This gear passes the drive on to the brush roller of a pool robot, between a 17-tooth gear at a centre distance of 23.5 mm and a 21-tooth gear at 25.5 mm, both module 1 with 20° teeth. It turns at about 57 rpm on a fixed plastic post, 7 mm in diameter at its tip and widening by 0.6° per side to a shoulder; measured from that shoulder, the 21-tooth gear's teeth lie between 0.2 and 6.2 mm, the 17-tooth gear's between -0.4 and 6.2 mm with a disc of 34 mm diameter behind them, and a fixed socket of 10.4 mm diameter comes down round the post to 4.9 mm. Sandy, chlorinated water is the only lubricant, a jammed roller loads the teeth with 24 N, and 60,000 gears are needed a year.

The two centre distances fix 30 teeth: (17 + 30)/2 = 23.5 and (30 + 21)/2 = 25.5. Moulded acetal suits teeth and a bearing that only water lubricates. At 24 N on a 6 mm face the tooth root sees about 24/(6 x 1 x 0.36) = 11 MPa, which is low for acetal.

The teeth are thinned for 0.2 mm of backlash per mesh, so that sand can pass. Between hub and rim the gear is cored out to a 2 mm web, which keeps the sections even and the teeth round as they cool. The rim is 1.9 mm thick under the roots.

The hub is sunk by 1.5 mm on the outer side, because the socket reaches in there; 4.5 mm of hub remain, and 4.2 mm of bearing length beyond the bore's lead-in. The bore is 7.2 mm at its narrow end and tapers like the post, so the play stays near 0.2 mm along it. The gate sits on the hub, away from the teeth.

CAD program (CadQuery, mm):

```python
"""Large idler. Its inner face lies on z = 0, which is 0.2 mm out from the post's shoulder; z points outward, to the socket."""

import math
import cadquery as cq


def slope(angle):
    return math.tan(math.radians(angle))


def polar(radius, angle):
    return radius * math.cos(math.radians(angle)), radius * math.sin(math.radians(angle))


THIN = 2.0
FINE_DRAFT = 0.6
GAP = 0.3
TRAIN_TEETH, TRAIN_MODULE = (17, 30, 21, 21, 35), 1  # coupling gear, three idlers, roller gear
BACKLASH = 0.2  # passes sand
GEAR_WIDE = 6
POST_D = 7
POST_SOCKET = 1.5  # the post enters the fixed socket this far, and the hub is sunk as deep to make room


def turned(points):
    """A profile of (radius, height) revolved about the z axis."""
    return cq.Workplane("XZ").polyline(points).close().revolve(360, (0, 0), (0, 1))


def teeth(count, module, tip=1.0, root=1.25, thin=BACKLASH / 2):
    """The outline of a 20 degree involute gear, with a tooth on +x."""
    pitch_r = count * module / 2
    base_r, tip_r, root_r = pitch_r * math.cos(math.radians(20)), pitch_r + tip * module, pitch_r - root * module
    middle_r = (base_r + tip_r) / 2

    def half(r):
        involute = lambda a: math.tan(a) - a
        return math.degrees((math.pi * module / 2 - thin) / (2 * pitch_r) + involute(math.radians(20)) - involute(math.acos(base_r / max(r, base_r))))

    def flank(k, way, r):
        return polar(r, 360 * k / count + way * half(r))

    outline = cq.Workplane("XY").moveTo(*flank(0, -1, base_r))
    for k in range(count):
        outline = (
            outline.threePointArc(flank(k, -1, middle_r), flank(k, -1, tip_r))
            .lineTo(*flank(k, 1, tip_r))
            .threePointArc(flank(k, 1, middle_r), flank(k, 1, base_r))
            .lineTo(*flank(k, 1, root_r))
            .lineTo(*flank(k + 1, -1, root_r))
            .lineTo(*flank(k + 1, -1, base_r))
        )
    return outline.close()


count = TRAIN_TEETH[1]
hub_r = POST_D / 2 + THIN
rim = (count / 2 - 1.25) * TRAIN_MODULE - 1.9
bore_r = (POST_D + 0.2) / 2
funnel_r, funnel_deep = POST_D / 2, 1.5 * GAP

# cored out between hub and rim
gear = teeth(count, TRAIN_MODULE).extrude(GEAR_WIDE)
gear = gear.cut(turned([(hub_r, GEAR_WIDE), (hub_r + 0.1, THIN), (rim - 0.1, THIN), (rim, GEAR_WIDE)]))

# the sunk hub
gear = gear.cut(cq.Workplane("XY", origin=(0, 0, GEAR_WIDE)).circle(hub_r + 0.5).extrude(-POST_SOCKET))

# the drafted bore and its lead-in
gear = gear.cut(turned([(0, 0), (bore_r + GEAR_WIDE * slope(FINE_DRAFT), 0), (bore_r, GEAR_WIDE), (0, GEAR_WIDE)]))
gear = gear.cut(turned([(0, 0), (funnel_r + funnel_deep, 0), (funnel_r, funnel_deep), (0, funnel_deep)]))

result = gear
```
